One rod a punch, 200,000 a year, forms the hinge between a paper punch's lever and its frame. All positions are from the punch's middle, along the rod.

The frame has two uprights, 3 mm thick, with outer faces at ±91.5 mm. The lever's two end flanges, 1.5 mm thick, have outer faces at ±95 mm. All four holes are 5.3 mm. A loose spacer sits between upright and flange on each side.

When the punch cuts, each flange pulls the rod up with 510 N while the upright holds it down. The lever swings 40 degrees on it. Pins with 10 mm collars stand 8 mm behind the rod's axis, and must not touch it.

The rod goes in from one end when frame, pins and lever are in place, and must then stay in without any hammering or pressing on the assembly. Its ends show, and may not reach past ±98 mm. Dry indoor use.

Load and support are 4.25 mm apart at each end, so the rod bends with 510 × 4.25 = 2.2 Nm. At 5 mm diameter that is 177 MPa, which bolt steel 23MnB4 carries. The same diameter leaves 0.5 mm to the pins' collars and 0.3 mm of play in the holes.

A headed wire suits this shape. The head, 7.5 mm across and 1.5 mm high with a domed face, rests outside one flange. Riveting the far end would send the blow down a slender rod inside the assembled punch, so that end has a rolled groove for a bought E-clip, DIN 6799 size 4.

The groove is 4 mm in diameter and 0.75 mm wide. It starts 0.6 mm outside the flange, where the rod carries no bending. Another 1.2 mm of rod backs the clip and ends at 97.55 mm. The tip is chamfered to find the holes, and nickel plating covers the ends that show.

The part in CadQuery (millimetres):

```python
"""Pivot rod. Its head lies outside one end of the lever, and the groove for its clip outside the other."""

import math

import cadquery as cq

LEVER_L = 190
PIVOT_HEAD_D, PIVOT_HEAD_H, PIVOT_RIM = 7.5, 1.5, 0.5
PIVOT_D = 5
GROOVE_D = 4
GROOVE_W = 0.75
CLIP_PLAY = 0.6
GROOVE_X, PIVOT_TIP, PIVOT_CHAMFER = LEVER_L / 2 + CLIP_PLAY, 1.2, 0.3  # too slender to be riveted, the rod stands out for its clip
PIVOT_END = GROOVE_X + GROOVE_W + PIVOT_TIP

end = LEVER_L / 2
dome_h = PIVOT_HEAD_H - PIVOT_RIM
dome_r = ((PIVOT_HEAD_D / 2) ** 2 + dome_h**2) / (2 * dome_h)
dome_mid = (PIVOT_HEAD_D / 4, end + PIVOT_HEAD_H - dome_r + math.sqrt(dome_r**2 - (PIVOT_HEAD_D / 4) ** 2))

result = (
    cq.Workplane("XZ")
    .moveTo(0, -PIVOT_END)
    .lineTo(PIVOT_D / 2, -PIVOT_END)
    .lineTo(PIVOT_D / 2, -GROOVE_X - GROOVE_W)
    .lineTo(GROOVE_D / 2, -GROOVE_X - GROOVE_W)
    .lineTo(GROOVE_D / 2, -GROOVE_X)
    .lineTo(PIVOT_D / 2, -GROOVE_X)
    .lineTo(PIVOT_D / 2, end)
    .lineTo(PIVOT_HEAD_D / 2, end)
    .lineTo(PIVOT_HEAD_D / 2, end + PIVOT_RIM)
    .threePointArc(dome_mid, (0, end + PIVOT_HEAD_H))
    .close()
    .revolve(360, (0, 0, 0), (0, 1, 0))
    .faces("<Z")
    .edges()
    .chamfer(PIVOT_CHAMFER)
)
```
